A vacuum vessel is pumped down, and flushed with nitrogen at up to 60 °C, through one standing pipe. It passes through a 20.1 mm hole in the vessel's 12 mm stainless end plate. Heights are from the plate's outer face. At 54 mm a side branch, 18 mm outside with a 14 mm bore, leads to the roughing pump. At 88 mm the pipe ends in the 20.1 mm socket of a purge fitting. The pipe carries 0.4 kg of purge valves and stands 1 bar from outside. All joints must be leak-tight and clean enough for high vacuum. 400 a year.

Using one pipe for both services saves a second hole and weld in the vessel. It is plain 304 tube, 20 × 2 mm, the same steel as the plate, so it welds without trouble and needs no coating in the vacuum.

The tube is cut and faced to 100 mm, which brings its lower end flush with the inside of the plate. Its 16 mm bore has 201 mm² against 154 in the branch, so the pipe does not throttle the pump.

The only other feature is a 14 mm side hole at 54 mm that matches the branch's bore. It goes through one wall only. The branch is 18 mm outside, so 2 mm of metal is left round the hole for the saddle weld. The 2 mm wall is far more than 1 bar needs, but it welds easily.

The part in build123d (millimetres):

```python
"""Roughing pipe."""

from build123d import *

BASE_Z = 420
BASE_T = 12
PIPE_D = 20
PIPE_WALL = 2
PIPE_TOP = 508
BRANCH_Z = 474
BRANCH_BORE = 14
UP = (Align.CENTER, Align.CENTER, Align.MIN)
TO_BACK = Rot(-90, 0, 0)


def barrel(z, *steps, mode=Mode.ADD):
    """Round steps upward from z, each given as (diameter, height where it ends)."""
    for d, end in steps:
        with Locations((0, 0, z)):
            Cylinder(d / 2, end - z, align=UP, mode=mode)
        z = end


def bore(z, *steps):
    barrel(z, *steps, mode=Mode.SUBTRACT)


def holes(places, z, *steps):
    with Locations(*places):
        bore(z, *steps)


with BuildPart() as p:
    barrel(-BASE_T, (PIPE_D, PIPE_TOP - BASE_Z))
    bore(-BASE_T, (PIPE_D - 2 * PIPE_WALL, PIPE_TOP - BASE_Z))
    holes([Pos(0, 0, BRANCH_Z - BASE_Z) * TO_BACK], 0, (BRANCH_BORE, PIPE_D))

result = p.part
```
